- Job: seal a burner cover to the rim of a die-cast combustion chamber. Unburnt gas and air lie inside, under slight fan pressure.
- Datum: the burner's centre; x along the long side.
- Chamber rim: about 275 × 160 mm outside.
- Cover: 280 × 188 mm; its underside is flat outside 265 × 152 mm.
- Six M5 screws at x = 0 and ±68, y = ±85. Round each, the chamber has a land 9 mm across and 1.6 mm high, on which the cover comes to rest.
- A felt pad, 260.6 × 147.6 mm with 22 mm corners, lies inside and must stay free.
- A 15 mm gas pipe passes upright at x = 18, y = 100.
- The chamber's outer face reaches 140 °C.
- 30,000 a year, and a new one at each burner service.

At 140 °C EPDM would harden, so the gasket is closed-cell silicone sponge. The lands fix the gap at 1.6 mm. Cut 2.4 mm thick, the sponge is squeezed by a third, however hard the screws are tightened.

The opening is 261 × 148 mm with 22 mm corners, just clear of the felt. Between the cover's flat and the rim's outer edge, at least 4 mm of sponge is clamped all round.

The outside is 276.5 × 187 mm. It stays inside the cover's edge and leaves 3.75 mm of sponge outside the screw holes, so the gasket is handled as one frame. The holes are 9.5 mm, to drop over the lands and locate it.

A round notch of 11.5 mm radius clears the gas pipe by 4 mm. All of it is cut with one steel-rule die.

The model, in OpenSCAD:

```openscad
// Burner gasket.

$fn = 96;

SPONGE = 2.4;
LAND_D = 10;
XC = -28;  // the burner's centre in the boiler's coordinates, as are FAN and GAS_Y
YC = -124;
GAS_L = 238.5;
BURNER_SCREWS = [for (s = [-1, 1], x = [-68, 0, 68]) [x, s * 85]];
COVER_SIZE = [280, 188];
PLAQUE = [247, 134, 12];
FAN = [-110, -124];
FAN_TURN = 45;
GAS_D = 15;
GAS_Y = -24;
GAS_RUN = (GAS_Y - FAN[1]) / sin(FAN_TURN);
GAS_X = FAN[0] + GAS_RUN * cos(FAN_TURN);
PIPE_NOTCH = [GAS_X - XC, GAS_Y - YC];

// A rounded rectangle centred on the origin.
module rounded_rect(size, r) {
    offset(r = r)
        square([size[0] - 2 * r, size[1] - 2 * r], center = true);
}

module screw_holes() {
    for (p = BURNER_SCREWS)
        translate(p)
            circle(d = LAND_D - 0.5);
}

module pipe_notch() {
    translate(PIPE_NOTCH)
        circle(d = GAS_D + 8);
}

linear_extrude(height = SPONGE)
    difference() {
        rounded_rect([GAS_L + 38, COVER_SIZE[1] - 1], 10);
        rounded_rect([PLAQUE[0] + 14, PLAQUE[1] + 14], 22);
        screw_holes();
        pipe_notch();
    }
```
